So that nobody puts the handle in the wrong port, a slide behind a switchgear fascia must bar the upper port when the switch is closed and the lower one when it is earthed, and leave both free when it is open. Placed x/z from the main shaft, the ports are Ø20 at 100/±116, each with an upright keyway 36 mm long; the slide runs on Ø8 posts at 48/60 and 48/-130 and is moved 26 mm up or down from open by a Ø6 crank pin at radius 30 mm, swinging 60° each way from the right between two jaws, 24 x 8 mm, behind the slide at x 10.5 to 34.5. It has 2.3 mm of depth between the posts' shoulders and the next slide, the Ø30 ends of the handle's shafts lie 2 mm behind it (in the fused panel, one of three, the Ø50 end of a spring's hub round the lower shaft lies only 1 mm behind it), an operator may push with 250 N, and dusty rooms take 1,800 a year.

With 2.3 mm of depth, this can only be a flat sheet: 2 mm mild steel, cut by laser, and zinc plated once its jaws are welded on. Pushed by the handle, it bends 2 mm and rests on the shaft's end; at the fused panel's lower port it bends 1 mm and rests on the hub.

The main field runs from x 38 to 114 and z ±96. In the open position its edges stop 2 mm short of the keyways, so either port can be used. Moved by 26 mm, an edge reaches 122 mm and leaves only 4 mm of the round port open.

A tongue 28 mm high reaches left to x 10 and carries the jaws. The pin pushes 18 to 33 mm beside the posts, which tends to tilt the slide; guides 190 mm apart hold it upright. For the lower one, a leg 20 mm wide runs down to z -165, well clear of the port.

Both slots allow 27 mm each way, 1 mm more than the stroke.

CAD program (FreeCAD, mm):

```python
"""Shutter. Drawn open. It rises over the earthing port when the switch is closed, and sinks over the other when it is earthed.
It lies flat: the origin is on the main shaft's axis, y is the brief's z, and z points at the operator from the slide's rear face."""

import math
import FreeCAD as App
import Part
from FreeCAD import Vector

SHEET = 2  # the slide's thickness
STEP = 60  # from closed to open, and from open to earthed
SHUTTER_R = 30
SHUTTER_X = (38, 114)
SHUTTER_HALF = 96
GUIDES = ((48, 60), (48, -130))
GUIDE_SLOT = 8.3
FEELER_W = 20
YOKE_HALF = 14

SHUTTER_STROKE = SHUTTER_R * math.sin(math.radians(STEP))  # each way from open


def outline(points):
    """A polygon face; a third number rounds that corner."""
    corners = []
    for before, here, after in zip([points[-1], *points[:-1]], points, [*points[1:], points[0]]):
        at = Vector(here[0], here[1], 0)
        if len(here) == 2:
            corners.append((at,))
            continue
        r = here[2]
        u = (Vector(before[0], before[1], 0) - at).normalize()
        v = (Vector(after[0], after[1], 0) - at).normalize()
        half = u.getAngle(v) / 2
        middle = at + (u + v).normalize() * (r / math.sin(half) - r)
        corners.append((at + u * (r / math.tan(half)), middle, at + v * (r / math.tan(half))))
    edges = []
    for corner, following in zip(corners, [*corners[1:], corners[0]]):
        if len(corner) == 3:
            edges.append(Part.Arc(*corner).toShape())
        edges.append(Part.LineSegment(corner[-1], following[0]).toShape())
    return Part.Face(Part.Wire(edges))


def slot(a, b, w):
    """A slot face between two end centres."""
    along = (b - a).normalize() * (w / 2)
    side = Vector(-along.y, along.x, 0)
    return Part.Face(Part.Wire([
        Part.LineSegment(a - side, b - side).toShape(),
        Part.Arc(b - side, b + along, b + side).toShape(),
        Part.LineSegment(b + side, a + side).toShape(),
        Part.Arc(a + side, a - along, a - side).toShape(),
    ]))


(left, right), fork = SHUTTER_X, SHUTTER_R / 2 - 5
feeler_end = GUIDES[1][1] - SHUTTER_STROKE - 9
thickness = Vector(0, 0, SHEET)

shutter = outline([
    (left, feeler_end, 4), (left + FEELER_W, feeler_end, 4), (left + FEELER_W, -SHUTTER_HALF),
    (right, -SHUTTER_HALF, 4), (right, SHUTTER_HALF, 4), (left, SHUTTER_HALF),
    (left, YOKE_HALF, 6), (fork, YOKE_HALF, 2), (fork, -YOKE_HALF, 2), (left, -YOKE_HALF, 6),
]).extrude(thickness)

for x, y in GUIDES:
    low = Vector(x, y - SHUTTER_STROKE - 1, 0)
    high = Vector(x, y + SHUTTER_STROKE + 1, 0)
    shutter = shutter.cut(slot(low, high, GUIDE_SLOT).extrude(thickness))

result = shutter
Part.show(result)
```
